A pipe cutting carriage needs a spacer between an aluminium casting and the inner ring of a ball bearing, on a 12 mm axle. Measured from the casting's face, a wheel hub with a 28 mm bore begins at 1 mm, a circlip with a 19.8 mm opening lies from 3.2 to 4.4 mm, and the bearing's inner ring, 17 mm across, begins at 4.4 mm. The axle's nut clamps the stack with about 13 kN, and the casting's hole has a 13 mm mouth. The same spacer also fills a 4.5 mm gap between a casting and a bearing elsewhere, without clamping. It works outdoors among grit, and 6,000 are needed a year.

The two ends want different diameters. At the bearing the sleeve may touch only the inner ring and must pass the circlip, so the barrel is 16 mm. On aluminium that diameter would leave about 54 mm² beyond the hole's mouth, or 240 MPa at 13 kN. A 22 mm flange raises the area to 227 mm² and brings the pressure down to 57 MPa. The flange is 2 mm thick, which keeps it 1.2 mm short of the circlip.

The length is 4.4 mm, to meet the ring exactly where it is clamped; in the 4.5 mm gap it leaves 0.1 mm of play. The bore is 12.2 mm, so it slips over the axle. The barrel's chamfered end is the most loaded section, with 13,000 / 57.6 = 226 MPa, which cold-drawn free-cutting steel bears. It is turned and parted off from bar in one set-up, then zinc plated against rain.

The part in build123d (millimetres):

```python
"""Shaft sleeve. z = 0 bears on the casting, the other end on a bearing's inner ring."""

from build123d import *

SLEEVE_D, SLEEVE_L, SLEEVE_FLANGE = 16, 4.4, (22, 2)  # the flange spreads the axle's pull on the casting
AXLE_D = 12


def half_section(*corners):
    """Half of a turned piece about Z, from corners (diameter, z); a third number chamfers that corner."""
    with BuildSketch(Plane.XZ) as half:
        Polygon(*[(c[0] / 2, c[1]) for c in corners], align=None)
        for c in corners:
            if len(c) > 2:
                chamfer(half.vertices().sort_by_distance((c[0] / 2, c[1], 0))[0], c[2])
    return half.sketch


bore, (flange, thick) = AXLE_D + 0.2, SLEEVE_FLANGE
with BuildPart() as sleeve:
    revolve(half_section((bore, 0, 0.3), (flange, 0, 0.3), (flange, thick, 0.3), (SLEEVE_D, thick), (SLEEVE_D, SLEEVE_L, 0.3), (bore, SLEEVE_L, 0.3)), Axis.Z)

result = sleeve.part
```
